- Closes one end of a machine's hollow steel arm against chips and dust.
- The arm is a rectangular tube, 300 wide, 500 high, 10 mm wall, outer corners rounded at 20.
- It is a weldment, and is heated to 600 °C for stress relief with both ends already closed.
- Behind the rear end, a crossbar of the hood stands 18 mm away. The front end has more room.
- No working load acts on it.
- Both ends need one: 120 a year.

The furnace loads this part more than the machine ever will. If the air inside can't get out, heating it from 20 °C to 600 °C raises it to 873/293 = 3 times its pressure. That is 2 bar over the outside, or about 27 kN on the tube's 280 x 480 opening. So the plate gets a 20.5 mm vent hole, on the middle line and 40 mm above the lower edge. It stays open, so a little fine dust gets in.

With the pressure gone, 8 mm of S355 is ample, and it leaves 10 mm to the crossbar behind. The outline follows the tube, 300 x 500 with 20 mm corners, so the plate lies flush and is welded round its edge.

The laser cuts outline and vent in one go, and nothing is bent.

The model, in FreeCAD:

```python
"""Arm cap."""

import FreeCAD as App
import Part
from FreeCAD import Vector

REAR = Vector(0, 1, 0)
GRIND = 0.3  # ground off each seat
RAIL_SEAT = 21
SIZE_30_TOP = 42
SPINDLE_X = -2170
ARM_W = 300
ARM_WALL = 10
ARM_Z = (1280, 1780)
Z_RAIL_X = -160
RISER_H = 80 - GRIND
CARRIAGE_T = 25 - 2 * GRIND
CARRIAGE_FACE = Z_RAIL_X - RISER_H
CARRIAGE_BACK = CARRIAGE_FACE - CARRIAGE_T
Y_RAIL_X = SPINDLE_X + CARRIAGE_BACK - SIZE_30_TOP
ARM_X = (Y_RAIL_X - RAIL_SEAT - ARM_W, Y_RAIL_X - RAIL_SEAT)
ARM_MID = sum(ARM_X) / 2

cap = Part.makeBox(ARM_W, 8, ARM_Z[1] - ARM_Z[0], Vector(ARM_X[0], 0, ARM_Z[0]))
corners = [e for e in cap.Edges if abs(e.BoundBox.YLength - 8) < 0.01]
cap = cap.makeFillet(2 * ARM_WALL, corners)
cap = cap.cut(Part.makeCylinder(20.5 / 2, 8, Vector(ARM_MID, 0, ARM_Z[0] + 40), REAR))  # vent

result = cap
Part.show(result)
```
